A toy quadcopter's belly carries everything else; heights count from its rim, u out along four arms at 45°, v across them, y to the nose. Each arm takes wires and an air-cooled gear drive (rotor at u 110.5), on a nose beyond u 120.9 and two ears with 2.9 mm spigots, 0.8 mm long, at u 98.7, v ±7.3, all at height -1; a pod cover, drawn down on the ears by two 1.4 x 6 mm screws from below; two 3.2 mm bosses of the top cover, ending at +4.5 (u 42) and +0.8 (u 74.5); an 18 x 5.4 mm lens seated at -6.5 (u 59); and a leg at -12.4, with a screw at u 27.5 and a 3.6 mm peg at u 34.5, loaded with 1.2 N. The middle holds a 25 x 44 x 8.5 mm cell that leaves downward, a platform at -7.3 screwed at (±17.6, ±9), with two posts that close the door's cradles from above, a 3.7 x 8.6 mm switch at x 21.5, and a door that swings 150° on 2.8 mm trunnions at y 28.5, height -17.1, and latches at the rear; 200,000 a year.

So many seats in one piece call for moulding, and ABS gives a stiff, tough skin at 0.92 mm. Everything draws along one axis, so the tool needs no slides.

- **Bay.** It is 26.4 mm wide and 45.2 mm long, with 1.5° of draft. A step stops the cell at the rear, and a narrower room behind takes its plug.
- **Door.** The trunnion cradles open upward, so the door drops in from inside. A ledge at the rear is the latch's catch, and two buttresses on the front wall stop the open door.
- **Screws.** Sleeves 5 mm across guide the top cover's bosses in 0.8 mm deep nests and hide the screw heads in wells from below.
- **Drives.** Sockets of 3.1 mm take the spigots, and a ledge takes the nose. Six slots in each pod's floor let the motor's cooling air out.
- **Legs.** A low web ties each leg's bosses to the nearest sleeve, which spreads the landing load.
- **Rim.** Small tabs keep the covers' edges flush. Ribs with notches guide the wires.

The model, in build123d:

```python
"""Lower shell."""

import functools
import math
from build123d import *

ARMS = (135, 45, 315, 225)  # front left, front right, rear right, rear left
ROTOR_U = 110.5
WALL, RIB, DRAFT = 0.92, 0.9, 0.6
CREASE_R, CORNER_R = 1, 0.45  # inside corners: along a crease, and where walls, ribs and bosses meet
SHUT_OFF = 4  # the lean of faces where a mould's halves close on each other
SLIP = 0.2
SNUG = 0.1
REACH = 14  # bosses, ribs and cuts run this far from the parting, out past the skin
RIM = ((23.3, 23.3), (30, 18.3), (38, 15.5), (48, 13.9), (62, 11.9), (79, 9.3), (88.5, 8), (97, 10.8), (104, 12.8), (ROTOR_U, 13.3))
BELLY = ((18.6, 18.6, 12, 0.7, 12), (26.7, 12.4, 12, 0.7, 12), (36.8, 9, 11.7, 0.72, 11), (47.5, 7.4, 10.6, 0.76, 9), (62, 5.8, 8.9, 0.8, 6),
         (79, 4.4, 7.2, 0.84, 4), (88.5, 4.4, 8.6, 0.84, 3), (97, 7.7, 13, 0.85, 2), (104, 9.9, 13, 0.85, 2), (ROTOR_U, 10.4, 13, 0.85, 2))
BELLY_Z = -BELLY[0][2]
POD_FLOOR = -BELLY[-1][2]
SCREW_SHORT = 4
PILOT_D, CLEAR_D, WELL_D, BOSS_D, SLEEVE_D, NEST = 1.1, 1.6, 3.0, 3.2, 5.0, 0.8
TIP_ROOM = 0.7  # under a screw's point
SHELL_SCREWS_U, SLEEVE_TOPS, SLEEVE_HEAD = (42, 74.5), (5.3, 1.6), 2  # the sleeves rise so far that the whole pilot in the upper shell takes thread
POD_SCREW, POD_SEAT, EAR_T, SPIGOT_D = (-11.8, 7.3), -2.9, 1.0, 2.9
TABS_U, POD_TAB_ANGLE, TAB_W, TAB_H = (33, 64, 85), 32, 1.6, 1.3
LEDGE_X = 10.4
WIRE_V, WIRE_Z, WIRE_RIBS = (5.5, 3.4), -2.6, (SHELL_SCREWS_U[0], 81)
BAY_W, BAY_END, BAY_STEP, BAY_FLOOR, BAY_TOP, BAY_DRAFT, PLUG_ROOM_W = 26.4, 30.4, -19.1, -17.1, -2.5, 1.5, 19.4
HINGE_Y, HINGE_Z, CRADLE_R, KNUCKLE_W, KNUCKLE_R, TRUNNION_D, TRUNNION_L = 28.5, BAY_FLOOR, 2.4, 19.6, 1.9, 2.8, 2.8
DOOR_T = 1.1
DOOR_GAP = 0.2
GATE_NOTCH = (4, 1.9)  # in the bay's front wall: width, and height above the hinge
DOOR_SWING, STOP_X, STOP_W, STOP_REACH, SWING_ROOM = 150, 11.3, 1.6, 5.2, 1.2
LATCH_BITE = 1
POD_VENTS = 6
POD_VENT_R = 5.7
POD_VENT = (5.5, 2.2)
PLATFORM_Z = -7.3
PLATFORM_SCREW = (17.6, 9)
SWITCH_X = 21.5
SWITCH_SIZE = (3.7, 8.6, 3.7)
SWITCH_TRAVEL = 2
KNOB = 1.5
SWITCH_Z = PLATFORM_Z - SWITCH_SIZE[2]
LENS_U = 59
LENS_SEAT = -6.5
LENS_SIZE = (18, 5.4)
SKID_Z, SKID_SCREW_U, SKID_PEG_U, SKID_PEG_D, SKID_PEG_L, SKID_PAD_W, SKID_PAD_L, SKID_PAD_T = -12.4, 27.5, 34.5, 3.6, 4.5, 5.2, 14.4, 1.2
SKID_PAD_U = SKID_SCREW_U + (SKID_PAD_L - SKID_PAD_W) / 2


def polar(radius, angle):
    return radius * math.cos(math.radians(angle)), radius * math.sin(math.radians(angle))


def both(x, y):
    return (x, y), (x, -y)


def corners(x, y):
    return (x, y), (-x, y), (-x, -y), (x, -y)


def on_arms(*points):
    """Places given in u and v, repeated on the four arms."""
    return [Rot(0, 0, arm) * (p if isinstance(p, Location) else Pos(*p)) for arm in ARMS for p in points]


def peg(d, start, end, draft=DRAFT):
    """A boss or core pin along z: d across at start, growing toward end by its draft."""
    return Solid.make_cone(d / 2, d / 2 + abs(end - start) * math.tan(math.radians(draft)), abs(end - start), Plane((0, 0, start), z_dir=(0, 0, end - start)))


def rod(d, start, end):
    return Solid.make_cylinder(d / 2, abs(end - start), Plane((0, 0, min(start, end))))


def block(x0, x1, y0, y1, z0, z1):
    return Solid.make_box(abs(x1 - x0), abs(y1 - y0), abs(z1 - z0), Plane((min(x0, x1), min(y0, y1), min(z0, z1))))


def rib(length, width, start, end, draft=DRAFT):
    """A rib along z: length by width at start, growing toward end by its draft."""
    grow = 2 * abs(end - start) * math.tan(math.radians(draft))
    return Solid.make_loft([Wire.make_rect(length + g, width + g, Plane((0, 0, z))) for g, z in ((0, start), (grow, end))], ruled=True)


def bar(length, width, start, end, draft=DRAFT):
    """The same with round ends."""
    with BuildPart() as made:
        with BuildSketch(Plane.XY.offset(start)):
            SlotOverall(length, width)
        extrude(amount=end - start, taper=-draft)
    return made.part


def pilot(mouth, floor, d=PILOT_D):
    """The cored hole of a thread-forming screw, d across halfway down, with its lead-in."""
    way, narrow = math.copysign(1, floor - mouth), d - abs(floor - mouth) * math.tan(math.radians(DRAFT))
    return peg(narrow, floor, mouth - way) + peg(d - 0.1, mouth + 0.3 * way, mouth - 0.05 * way, 45)


def roots(builder):
    """The edges along which the last feature meets a wall; those in the parting face are left out."""
    return [edge for edge in builder.edges(Select.NEW) if abs((edge @ 0.5).Z) > 0.01]


STATIONS = [sum(math.dist(a, b) for a, b in zip(RIM[:k], RIM[1:k + 1])) for k in range(len(RIM))]


def headings(points):
    """Tangents of a rail from the waist to the rotor's axis; its height never overshoots a row."""
    steps = [b - a for a, b in zip(STATIONS, STATIONS[1:])]
    rates = [(b - a) / h for a, b, h in zip(points, points[1:], steps)]
    inner = []
    for p, q, g, h in zip(rates, rates[1:], steps, steps[1:]):
        mean = (p * h + q * g) / (g + h)
        inner.append(Vector(mean.X, mean.Y, 2 * p.Z * q.Z / (p.Z + q.Z) if p.Z * q.Z > 1e-9 else 0))
    return [Vector(1, -1, 0).normalized() * rates[0].length, *inner, Vector(rates[-1].length, 0, 0)]


@functools.cache
def rails(rows, inset):
    """Five curves along one flank of an arm, from rim to crease, lying inset under the skin."""
    curves = []
    for t in (0, 0.25, 0.5, 0.75, 1):
        points, ups = [], []
        for rim, (u, v, height, knee, lean) in zip(RIM, rows):
            foot, crease = Vector(*rim), Vector(u, v, height)
            turn = foot + ((Vector(u, v) - foot).normalized() * math.tan(math.radians(lean)) + Vector(0, 0, 1)) * knee * height
            points.append(foot * (1 - t) ** 2 + turn * 2 * t * (1 - t) + crease * t * t)
            ups.append((turn - foot) * (1 - t) + (crease - turn) * t)
        inward = []
        for along, up in zip(headings(points), ups):
            normal = along.cross(up).normalized()
            other = Vector(along.Z, 0, -along.X).normalized()
            inward.append(Vector(normal.X, normal.Y) / (1 - normal.Z ** 2) if t == 0 else (normal + other) / (1 + normal.dot(other)) if t == 1 else normal)
        points = [p + n * inset for p, n in zip(points, inward)]
        curves.append(Edge.make_spline(points, headings(points), parameters=STATIONS, scale=False))
    return curves


@functools.cache
def hull(rows, inset):
    """Half of the X-shaped body, above z = 0, with its arms along x and y: lofted flanks, decks between the creases, round pods."""
    curves = rails(rows, inset)
    flank = Shell.make_loft([Wire([c]) for c in curves]).face()
    crease, corner, pod = curves[-1], curves[-1] @ 0, curves[-1] @ 1
    nose = Face.revolve(flank.edges().sort_by(Axis.X)[-1], -180, Axis((ROTOR_U, 0, 0), (0, 0, 1)))
    round_end = lambda p: Edge.make_three_point_arc(p, (ROTOR_U + p.Y, 0, p.Z), (p.X, -p.Y, p.Z))
    arm = [flank, flank.mirror(Plane.XZ), Face.make_surface_from_curves(crease, crease.mirror(Plane.XZ)), nose,
           Face(Wire([round_end(pod), Edge.make_line((pod.X, -pod.Y, pod.Z), pod)]))]
    rim = [curves[0], curves[0].mirror(Plane.XZ), round_end(curves[0] @ 1)]
    round_about = lambda shapes: [s.rotate(Axis.Z, a) for a in (0, 90, 180, 270) for s in shapes]
    middle = Face(Wire.make_polygon([(x, y, corner.Z) for x, y in corners(corner.X, corner.X)]))
    return Solid(Shell([*round_about(arm), middle, Face(Wire(round_about(rim)))])).fix()


@functools.cache
def belly_hull(inset):
    """The lower half of the body; on the inside its creases are rounded."""
    body = hull(BELLY, inset)
    if inset == WALL:
        body = body.fillet(CREASE_R, [edge for edge in body.edges() if (edge @ 0.5).Z > WALL and (edge.length > ROTOR_U / 2 or edge.geom_type == GeomType.CIRCLE)])
    return body.rotate(Axis.X, 180).rotate(Axis.Z, 45)


BAY_BOTTOM = BAY_FLOOR - DOOR_T
CATCH_Y = LATCH_BITE + 0.1 - BAY_END


def bay(grow, bottom):
    """The rooms for the cell and, narrower, for its plug; or with grow their outside. The step between them stops the cell."""
    with BuildPart() as box:
        for wide, front, rear in ((BAY_W, BAY_END, BAY_STEP), (PLUG_ROOM_W, 0, -BAY_END)):
            with BuildSketch(Plane.XY.offset(bottom)):
                with Locations((0, (front + rear) / 2)):
                    RectangleRounded(wide + 2 * grow, front - rear + 2 * grow, 0.5 + grow)
            extrude(amount=BAY_TOP - bottom, taper=-BAY_DRAFT)
        if grow == WALL:
            fillet([edge for edge in box.edges(Select.NEW) if bottom + 1 < (edge @ 0.5).Z < BAY_TOP - 1], WALL)
    return box.part


@functools.cache
def belly_skin(inset):
    """The lower shell's outside, or the surface that lies inset under it: hull and bay."""
    with BuildPart() as skin:
        add(belly_hull(inset))
        add(bay(WALL - inset, BAY_FLOOR if inset else BAY_BOTTOM))
        if not inset:
            fillet(roots(skin), CORNER_R)
    return skin.part


def door_plan(gap):
    """The bay's mouth, or less gap the door that fills it. A ledge at the rear is the latch's catch; the cradles stand in the front corners."""
    with BuildSketch() as plan:
        for wide, front, rear in ((BAY_W, HINGE_Y - CRADLE_R, BAY_STEP), (PLUG_ROOM_W, 0, CATCH_Y), (KNUCKLE_W + 2 * DOOR_GAP, HINGE_Y + gap if gap else BAY_END, 0)):
            with Locations((0, (front + rear) / 2)):
                Rectangle(wide - 2 * gap, front - rear - 2 * gap)
        fillet([v for v in plan.vertices() if abs(v.X) > BAY_W / 2 - 1 and v.Y < 0], 0.5)
    return plan.sketch


def cradle_slots():
    """The seats of the door's trunnions, open toward the platform."""
    with BuildPart() as slots:
        with BuildSketch(Plane.YZ):
            with Locations((HINGE_Y, HINGE_Z)):
                Circle((TRUNNION_D + SLIP) / 2)
                Trapezoid(TRUNNION_D + SLIP, 6, 92, align=(Align.CENTER, Align.MIN))
        extrude(amount=KNUCKLE_W / 2 + TRUNNION_L + DOOR_GAP, both=True)
    return slots.part


def swing_room():
    """The bay's front wall ends above the hinge, so that the door swings on to its stops; a notch lets the vestige of the door's gate pass."""
    notch = Pos(0, BAY_END) * rib(GATE_NOTCH[0], 3 * WALL, HINGE_Z + GATE_NOTCH[1], HINGE_Z, SHUT_OFF)
    return block(-BAY_W / 2, BAY_W / 2, HINGE_Y, BAY_END + 2 * WALL, BAY_BOTTOM - 1, HINGE_Z + SWING_ROOM) + notch


def door_stop():
    """A buttress on the bay's front wall. The open door's heel meets it well out from the hinge, which spares the trunnions."""
    face = Pos(HINGE_Y, HINGE_Z) * Rot(0, 0, DOOR_SWING)
    near, far = ((face * Pos(-reach, -KNUCKLE_R - 0.02)).position for reach in (STOP_REACH - 1, STOP_REACH))
    with BuildPart() as stop:
        with BuildSketch(Plane.YZ):
            Polygon((BAY_END + WALL / 2, HINGE_Z + SWING_ROOM), (BAY_END + WALL, HINGE_Z + SWING_ROOM), (near.X, near.Y), (far.X, far.Y), (far.X + 0.25, BAY_TOP), (BAY_END + WALL / 2, BAY_TOP), align=None)
        extrude(amount=STOP_W, both=True)
        add(rib(STOP_W, 4 * BAY_END, BAY_BOTTOM - 1, BAY_TOP), mode=Mode.INTERSECT)
    return stop.part


def rim_at(u):
    """A place on the rim with x pointing inward."""
    rim = rails(BELLY, 0)[0]
    t = min((k / 200 for k in range(201)), key=lambda t: abs((rim @ t).X - u))
    return rim @ t, math.degrees(math.atan2((rim % t).Y, (rim % t).X)) - 90


def tab_places():
    spots = [rim_at(u) for u in TABS_U] + [(Vector(ROTOR_U, 0) + Vector(*polar(RIM[-1][1], POD_TAB_ANGLE)), POD_TAB_ANGLE - 180)]
    return on_arms(*(Pos(p.X, s * p.Y) * Rot(0, 0, s * angle) for p, angle in spots for s in (1, -1)))


POD_SCREWS = [(ROTOR_U + x, y) for x, y in both(*POD_SCREW)]


def belly_openings():
    """What the outside's steel forms: screw wells, vents, lens windows, the skids' holes and the switch's slot."""
    well = lambda seat: peg(WELL_D, seat, -REACH)
    cuts = [p * well(top - SLEEVE_HEAD) for u, top in zip(SHELL_SCREWS_U, SLEEVE_TOPS) for p in on_arms((u, 0))]
    cuts += [p * well(POD_SEAT) for p in on_arms(*POD_SCREWS)]
    cuts += [p * bar(LENS_SIZE[0] + SLIP, LENS_SIZE[1] + SLIP, LENS_SEAT, -REACH) for p in on_arms((LENS_U, 0))]
    cuts += [p * bar(*POD_VENT, POD_FLOOR + 2, -REACH) for p in on_arms(*(Pos(ROTOR_U, 0) * spot for spot in PolarLocations(POD_VENT_R, POD_VENTS).local_locations))]
    cuts += [p * pilot(SKID_Z, SKID_Z - SKID_PAD_T + SCREW_SHORT + TIP_ROOM) for p in on_arms((SKID_SCREW_U, 0))]
    cuts += [p * (peg(SKID_PEG_D + SNUG, SKID_Z + SKID_PEG_L + 0.4, SKID_Z - 1) + peg(SKID_PEG_D + SNUG, SKID_Z + 0.3, SKID_Z - 0.1, 45)) for p in on_arms((SKID_PEG_U, 0))]
    cuts += [Pos(SWITCH_X, 0) * rib(KNOB + 0.8, KNOB + SWITCH_TRAVEL + 0.8, SWITCH_Z + 0.2, -REACH)]
    return cuts


def belly_features():
    """All that stands on the inside of the lower shell."""
    sleeves = [p * peg(SLEEVE_D, top, -REACH) for u, top in zip(SHELL_SCREWS_U, SLEEVE_TOPS) for p in on_arms((u, 0))]
    carrier_seats = [p * bar(SLEEVE_D - 0.1 + POD_SCREW[1] / 2, SLEEVE_D - 0.1, -EAR_T, -REACH) for p in on_arms(*(Pos(u, v * 1.25) * Rot(0, 0, 90) for u, v in POD_SCREWS))]
    nose_ledges = [p * bar(4, TAB_W, -EAR_T, -REACH) for p in on_arms((ROTOR_U + LEDGE_X + 2, 0))]
    wire_ribs = [p * rib(RIB, 32, WIRE_Z + 1.4, -REACH) for p in on_arms(*((u, 0) for u in WIRE_RIBS))]
    tab_feet = [p * Pos(1.25, 0) * rib(2.3, TAB_W, 0, -REACH) for p in tab_places()]
    lens_seats = [p * bar(LENS_SIZE[0] + 2, LENS_SIZE[1] + 2, LENS_SEAT, -REACH) for p in on_arms((LENS_U, 0))]
    platform_bosses = [Pos(x, y) * peg(BOSS_D, PLATFORM_Z, -REACH) for x, y in corners(*PLATFORM_SCREW)]
    skid_bosses = [p * peg(d, SKID_Z + high, -REACH) for u, d, high in ((SKID_SCREW_U, BOSS_D, 4.4), (SKID_PEG_U, SKID_PEG_D + 2, SKID_PEG_L + 1.3)) for p in on_arms((u, 0))]
    switch_block = Pos(SWITCH_X, 0) * rib(SWITCH_SIZE[0] + 2, SWITCH_SIZE[1] + 2, SWITCH_Z + 2, -REACH)
    return [*sleeves, *carrier_seats, *nose_ledges, *wire_ribs, *tab_feet, *lens_seats, *platform_bosses, *skid_bosses, switch_block]


with BuildPart() as room:
    add(belly_skin(WALL))
    add(belly_features(), mode=Mode.SUBTRACT)
    fillet(roots(room), CORNER_R)
    with Locations(on_arms(((SKID_SCREW_U + SHELL_SCREWS_U[0]) / 2, 0))):  # a low web ties each skid's bosses to the sleeve
        add(rib(SHELL_SCREWS_U[0] - SKID_SCREW_U, RIB, SKID_Z + 4, -REACH), mode=Mode.SUBTRACT)
    with Locations(on_arms(*(p for u, v in zip(WIRE_RIBS, WIRE_V) for p in both(u, v)))):  # notches that guide the wires
        add(rib(2, 2, WIRE_Z - 0.7, 0))
    with Locations((SWITCH_X, 0)):  # the switch's pocket
        add(rib(SWITCH_SIZE[0] + SLIP, SWITCH_SIZE[1] + SLIP, SWITCH_Z, SWITCH_Z + 3))
with BuildPart() as tab:
    with BuildSketch(Plane.XZ):
        Polygon((WALL + 0.15, 0), (2.4, 0), (2.35, TAB_H), (WALL + 0.75, TAB_H), align=None)
    extrude(amount=TAB_W / 2, both=True)
with BuildPart() as cradles:  # they also stop the cell at the front
    with BuildSketch(Plane.YZ.offset(KNUCKLE_W / 2 + DOOR_GAP)):
        with Locations((HINGE_Y, HINGE_Z)):
            Circle(CRADLE_R)
        with Locations((HINGE_Y - CRADLE_R, HINGE_Z)):
            Rectangle(BAY_END + WALL / 2 - HINGE_Y + CRADLE_R, 2.9, align=(Align.MIN, Align.MIN))
    extrude(amount=(BAY_W + WALL - KNUCKLE_W) / 2 - DOOR_GAP)
    mirror(about=Plane.YZ)
with BuildPart() as shell:
    add(belly_skin(0))
    with Locations(on_arms((SKID_PAD_U, 0))):
        add(bar(SKID_PAD_L + 0.4, SKID_PAD_W + 0.4, SKID_Z, BELLY_Z + 0.6, 15))
    add(swing_room(), mode=Mode.SUBTRACT)
    with GridLocations(2 * STOP_X, 0, 2, 1):
        add(door_stop())
    add(room.part, mode=Mode.SUBTRACT)
    extrude(Pos(0, 0, BAY_FLOOR) * door_plan(0), amount=-DOOR_T, mode=Mode.SUBTRACT)
    add(cradles.part)
    add(cradle_slots(), mode=Mode.SUBTRACT)
    with Locations(tab_places()):
        add(tab.part)
    for u, top in zip(SHELL_SCREWS_U, SLEEVE_TOPS):
        with Locations(on_arms((u, 0))):
            add(peg(SLEEVE_D, top, 0))
            add(rod(BOSS_D + SLIP, top - NEST, top) + peg(BOSS_D + SLIP, top - 0.3, top + 0.05, 40) + rod(CLEAR_D, top - SLEEVE_HEAD, top), mode=Mode.SUBTRACT)
    add(belly_openings(), mode=Mode.SUBTRACT)
    with Locations(on_arms(*POD_SCREWS)):
        add(rod(SPIGOT_D + SLIP, -EAR_T - NEST, -EAR_T) + peg(SPIGOT_D + SLIP, -EAR_T - 0.3, 0.05 - EAR_T, 35) + rod(CLEAR_D, POD_SEAT, -EAR_T), mode=Mode.SUBTRACT)
    with Locations(corners(*PLATFORM_SCREW)):
        add(pilot(PLATFORM_Z, PLATFORM_Z + WALL - SCREW_SHORT - TIP_ROOM), mode=Mode.SUBTRACT)

result = shell.part
```
